- Core of the folding pull handle on a hot-swap power supply.
- Datum: the pivot axis, 4 mm outside the end panel and 20 above the module's underside.
- Two ears, outer faces 36.2 apart, carry it on 2 mm rivets.
- A nylon grip is moulded round its cross bar and the adjoining ends of the arms; the grip's bar is 8 x 4.4.
- An inlet flange begins 21 to one side of the middle.
- The handle with its grip must fold down without passing the module's underside, and leave at least 30 mm between the arms for fingers.
- Pull: 100 N, straight out.
- 200,000 a year, handled daily in machine rooms.

A U of stainless 304 strip, 1.2 x 6, from a progressive die. It needs no plating where hands touch it.

The arms lie outside the ears, 36.2 apart inside, and end in round eyes with 2.1 holes. Each takes 50 N: 50 / ((6 - 2.1) x 1.2) = 11 MPa. Their outer faces are 19.3 from the middle, which leaves 1.7 to the inlet's flange for the grip's wall.

The cross bar's centre is 17.6 from the pivot. With half the grip's 4.4 that makes 19.8, and the folded grip ends level with the underside.

The bar is thin in the direction of the pull, so the grip has to stiffen it. Taken alone with the load in the middle, the nylon sees about 100 x 37.4 / 4 / (8 x 4.4² / 6) = 36 MPa, which glass-filled nylon bears. Bends have a 2 mm inside radius.

The part in CadQuery (millimetres):

```python
"""Handle bail."""

import cadquery as cq

PIVOT_D = 2
EYE_R = 3
EAR_OUT = 18.1
BAIL_T, BAIL_R, BAIL_DROP = 1.2, 2, 17.6

ARM_Y = EAR_OUT + BAIL_T / 2


def block(half_width, depth, bend_r):
    """Block hanging below the pivot axis, with its two lower corners rounded."""
    return (
        cq.Workplane("YZ")
        .center(0, -depth / 2)
        .rect(2 * half_width, depth)
        .extrude(EYE_R, both=True)
        .edges("|X and <Z")
        .fillet(bend_r)
    )


bail = block(ARM_Y + BAIL_T / 2, BAIL_DROP + BAIL_T / 2, BAIL_R + BAIL_T).cut(
    block(EAR_OUT, BAIL_DROP - BAIL_T / 2, BAIL_R)
)

for y in (-ARM_Y, ARM_Y):
    eye = cq.Workplane("XZ", origin=(0, y, 0)).circle(EYE_R).extrude(BAIL_T / 2, both=True)
    bail = bail.union(eye)

pivot = cq.Workplane("XZ").circle(PIVOT_D / 2 + 0.05).extrude(ARM_Y + BAIL_T, both=True)

result = bail.cut(pivot)
```
